Our bench processor for antibody test strips has a 600 mm wide cabinet with an open bottle bay in front. Please design the upright at its front corners. It holds the deck above the base and forms the bay's side wall. One part must serve left and right, 1,000 a year.

Measure from the cabinet's front face and the bay's side plane, which lies 26 mm inside the cabinet's outer side.
- Base top and deck underside are 270 mm apart. Both have 5 mm holes 12 mm into the bay, 40 and 95 mm back.
- A shelf leaves 8 mm of height above the base there.
- Base and hood have 12 mm corner radii.
- The deck's edges lie 5.5 mm inside the cabinet's front and sides.
- The side panel starts 32.5 mm back.
- The pump wall's face is 150 mm back. Its end stops 0.5 mm short of the side plane, and splashes must not pass there.

Assume one upright carries the whole 22.5 kg machine. Spills are routine.

The upright must carry the deck, close the bay's side and turn the cabinet's corner. One folded sheet does all three: 1 mm DC01 steel, laser-cut, bent and powder-coated. It has a 165 mm deep cheek, a 26 mm front and a 32 mm return round a 12 mm outside radius.

The cheek runs 15 mm past the pump wall's face, but alone it doesn't close the gap at the wall's end: a slit 0.5 mm wide and 270 mm high would let splashes pass. Once wall and upright are screwed down, a 3 mm bead of neutral-cure silicone therefore seals the corner behind the wall over its full height. At top and bottom the bead follows the wall's flanges back and closes round the cheek's rear edge, because the slit runs on beside them. If wall or upright is ever taken out, the bead must be cut and laid anew. The return stops 0.5 mm short of the side panel.

At top and bottom a 92 mm long flange reaches 21 mm into the bay. Its holes take M4 clinch nuts, because 1 mm of sheet is too thin to tap. Cut-outs run 1.5 mm past each end of the flange, so the bend doesn't tear the cheek.

Both ends have the same holes, so the part turned upside down fits the other side.

The deck stops short of the front and the return, so the cheek alone bears it. Beside the cut-out, and without counting the flange, 14.5 + 50 = 64.5 mm² of the cheek lies under the deck: 22.5 x 9.81 / 64.5 = 3.4 N/mm².

The model, in CadQuery:

```python
"""Post. The right post and bay cheek, about its middle height; turned over, it is the left one.

x runs from the cabinet's middle, so the bay's side plane is at x = 274; y runs back from the cabinet's front face.
"""

import cadquery as cq

WIDTH = 600
WALL_H = 270
THIN = 1
SIDE = WIDTH / 2
CORNER_R, POST_W, POST_D = 12, 26, 32
BAY, BAY_D = SIDE - POST_W, 150
CLINCH = {3: (4.2, 6.3, 1.5), 4: (5.4, 7.9, 2)}  # shank, body, height
POST_X, POST_Y = BAY - 12, (40, 95)


def block(x, y, z):
    """A box between two limits on each axis."""
    return (
        cq.Workplane("XY")
        .box(abs(x[1] - x[0]), abs(y[1] - y[0]), abs(z[1] - z[0]))
        .translate((sum(x) / 2, sum(y) / 2, sum(z) / 2))
    )


half = WALL_H / 2
bend = 2 * THIN  # outside radius

# cheek and post, folded from one sheet; at assembly a silicone bead seals the cheek to the pump wall
post = (
    cq.Workplane("XY")
    .moveTo(BAY, BAY_D + 15)
    .lineTo(BAY, bend)
    .tangentArcPoint((BAY + bend, 0), relative=False)
    .lineTo(SIDE - CORNER_R, 0)
    .tangentArcPoint((SIDE, CORNER_R), relative=False)
    .lineTo(SIDE, POST_D)
    .lineTo(SIDE - THIN, POST_D)
    .lineTo(SIDE - THIN, CORNER_R)
    .tangentArcPoint((SIDE - CORNER_R, THIN), relative=False)
    .lineTo(BAY + bend, THIN)
    .tangentArcPoint((BAY + THIN, bend), relative=False)
    .lineTo(BAY + THIN, BAY_D + 15)
    .close()
    .extrude(half, both=True)
)

# room for the flange bends
for s in (-1, 1):
    post = post.cut(block((BAY, BAY + THIN), (20, 115), (s * half, s * (half - 3))))

# flanges at the top and bottom of the cheek
outer = block((BAY - 21, BAY + THIN), (21.5, 113.5), (-half, half)).edges("|Y and >X").fillet(bend)
inner = block((BAY - 21, BAY), (21.5, 113.5), (THIN - half, half - THIN)).edges("|Y and >X").fillet(THIN)
post = post.union(outer.cut(inner))

# clinch holes through both flanges
holes = (
    cq.Workplane("XY")
    .pushPoints([(POST_X, y) for y in POST_Y])
    .circle(CLINCH[4][0] / 2)
    .extrude(half + THIN, both=True)
)

result = post.cut(holes)
```
